- One of two folding blades on a drone's 914 mm propeller that turns anticlockwise, seen from above.
- Datum: the pivot's axis at the middle of the eye, 35 mm from the rotor's axis; x toward the tip.
- The pull is taken by a metal core: a sleeve of 17 mm, 12 high, and a flat tang 24 mm wide and 2.5 thick. The tang narrows to a round end of 14 x 1 mm at x = 77 and has four 5.5 mm holes. It may be turned a few degrees about the pivot.
- Washers of 26 mm bear on both faces of the eye.
- The blade swings 120° each way past a hub.
- Lift: 48 N in hover, 95 N at most; up to 4,000 rpm.
- Neighbouring rotors stand 929 mm away.
- Both blades of a rotor must balance. Rain and sun.
- 600 a year.

Twist, taper and camber in every section call for a mould, and 600 a year will carry one. I mould glass-filled nylon round the core, so the plastic flows through the tang's holes and locks on.

The tip lies 422 mm from the pivot, which leaves the next propeller just under 15 mm. The chord is widest at about 110 mm from the pivot, some 67 mm, pitched about 15°; outward both fall off. Sections are thickest near the leading edge, against flutter.

The neck is 10 mm thick over the tang and thins as the blade widens. The core is turned by 4° toward the leading edge, where the sections are thickest, and ends only where the blade is about 60 mm wide. My estimate for the nylon there is 25 MPa at full speed, to be proved on a spin rig.

A 4 mm blind hole underneath is left by the pin that carries the tang in the mould. Blades are paired to 5 g·mm, which leaves 0.9 N of imbalance at 4,000 rpm.

The part in CadQuery (millimetres):

```python
"""Blade CCW."""

import math
import cadquery as cq


def polar(radius, angle):
    return radius * math.cos(math.radians(angle)), radius * math.sin(math.radians(angle))


PROP_D = 914
PIVOT_X = 35
EYE_D = 32
EYE_T = 12
CORE_SLEEVE_D, CORE_T, CORE_R, CORE_LEAN = 17, 2.5, 12, 4
CORE_ROUNDS = [(0, CORE_R), (45, 10.5), (70, 7)]  # x and radius of the arcs of the tang's outline
CORE_TAPER_X, CORE_END_X, CORE_END_T = 30, sum(CORE_ROUNDS[-1]), 1  # the tang fills the thick neck, and thins from below to end in the wide blade
CORE_KEY_D = 5.5
CORE_KEYS = [(x, 0) for x in (16, 30, 44, 58)]
CORE_REST_D = 4
CORE_REST = (52, 10, 0.75)  # under the blade: left by the mould's stepped pin, which carries and aims the tang by its edge
BLADE_ROWS = [(35, 14, 0, -14, 0, 11, 0), (45, 14, 0, -14, 0, 10.8, 0), (56, 14.5, 0, -15, 0, 10.5, 0.1), (70, 17, 1.5, -20, -2.5, 10, 0.5),
              (85, 21, 3, -28, -6.5, 8, 0.85), (102, 23.5, 3.5, -34.5, -10, 6.7, 1), (122, 25.5, 5.5, -38.5, -10.5, 5.9, 1), (145, 26, 6, -39.5, -11, 5.4, 1),
              (175, 24, 5.5, -36.5, -10, 5.3, 1), (215, 21, 4.5, -31, -7.5, 5.2, 1), (260, 18.5, 3, -26.5, -6, 5, 1), (310, 16, 1.5, -23, -5.5, 4.7, 1),
              (360, 14, -0.5, -19.5, -6, 4.2, 1), (400, 12, -2.5, -17, -6.5, 3.6, 1), (428, 9.5, -4.5, -15, -7.5, 2.9, 1), (445, 6, -5.5, -13.5, -8, 2.3, 1),
              (453, 2, -6.5, -12, -8.3, 1.8, 1), (PROP_D / 2, -3, -7.2, -10, -8.4, 1.3, 1)]
BLADE_LAND, BLADE_CAMBER = 0.9, 0.045
NECK_SHAPE = [(0, 0), (0.04, 1.05), (0.14, 1.07), (0.86, 1.07), (0.96, 1.05), (1, 0)]  # control points: share of the chord, share of the thickness
FOIL_SHAPE = [(0, 0), (0.02, 1.15), (0.18, 1.5), (0.48, 0.85), (0.78, 0.35), (1, 0)]  # thickest near the leading edge, against flutter


def blade_points(row, side):
    """Control points of a section's upper (1) or lower (-1) face, or of its camber line (0)."""
    radius, front, front_z, back, back_z, thick, foil = row
    points = []
    for neck, wing in zip(NECK_SHAPE, FOIL_SHAPE):
        share, height = (a + (b - a) * foil for a, b in zip(neck, wing))
        camber = front_z + (back_z - front_z) * share + 5 * share * (1 - share) * BLADE_CAMBER * foil * (front - back)
        points.append(cq.Vector(radius - PIVOT_X, front + (back - front) * share, camber + side * (BLADE_LAND + (thick - BLADE_LAND) * height) / 2))
    return points


def blade_section(row):
    upper, lower = blade_points(row, 1), blade_points(row, -1)
    return cq.Wire.assembleEdges([
        cq.Edge.makeBezier(upper),
        cq.Edge.makeLine(upper[-1], lower[-1]),
        cq.Edge.makeBezier(lower[::-1]),
        cq.Edge.makeLine(lower[0], upper[0]),
    ])


def core_tang():
    (x0, r0), (x1, r1), (x2, r2) = CORE_ROUNDS
    slant_1 = math.degrees(math.acos((r0 - r1) / (x1 - x0)))
    slant_2 = math.degrees(math.acos((r1 - r2) / (x2 - x1)))
    middle = (slant_1 + slant_2) / 2

    def on_round(x, radius, angle):
        dx, dy = polar(radius, angle)
        return x + dx, dy

    return (
        cq.Workplane("XY", origin=(0, 0, -CORE_T / 2))
        .moveTo(*on_round(x0, r0, slant_1))
        .lineTo(*on_round(x1, r1, slant_1))
        .threePointArc(on_round(x1, r1, middle), on_round(x1, r1, slant_2))
        .lineTo(*on_round(x2, r2, slant_2))
        .threePointArc((x2 + r2, 0), on_round(x2, r2, -slant_2))
        .lineTo(*on_round(x1, r1, -slant_2))
        .threePointArc(on_round(x1, r1, -middle), on_round(x1, r1, -slant_1))
        .lineTo(*on_round(x0, r0, -slant_1))
        .threePointArc((x0 - r0, 0), on_round(x0, r0, slant_1))
        .close()
        .extrude(CORE_T)
    )


def make_blade_core():
    taper = (
        cq.Workplane("XZ")
        .polyline([(CORE_TAPER_X, -CORE_T / 2), (CORE_END_X, -CORE_T / 2), (CORE_END_X, CORE_T / 2 - CORE_END_T)])
        .close()
        .extrude(CORE_R, both=True)
    )
    keys = cq.Workplane("XY").pushPoints(CORE_KEYS).circle(CORE_KEY_D / 2).extrude(CORE_T, both=True)
    return core_tang().cut(taper).cut(keys)


def blade_form():
    """The counter-clockwise blade as one solid."""
    rim, half = EYE_D / 2, EYE_T / 2
    eye = (
        cq.Workplane("XZ")
        .polyline([(rim - 1, half), (rim - 0.15, half - 0.8), (rim, 0), (rim - 0.15, 0.8 - half), (rim - 1, -half), (0, -half), (0, half)])
        .close()
        .revolve(360, (0, 0, 0), (0, 1, 0))
    )
    wing = cq.Solid.makeLoft([blade_section(row) for row in BLADE_ROWS])
    return cq.Workplane(obj=wing).union(eye)


def make_blade_ccw():
    sleeve = cq.Workplane("XY").circle(CORE_SLEEVE_D / 2).extrude(EYE_T / 2, both=True)
    core = make_blade_core().rotate((0, 0, 0), (0, 0, 1), CORE_LEAN)
    rest = (
        cq.Workplane("XY", origin=CORE_REST)
        .circle(CORE_REST_D / 2)
        .extrude(-EYE_T)
        .rotate((0, 0, 0), (0, 0, 1), CORE_LEAN)
    )
    return blade_form().cut(sleeve).cut(core).cut(rest)


result = make_blade_ccw()
```
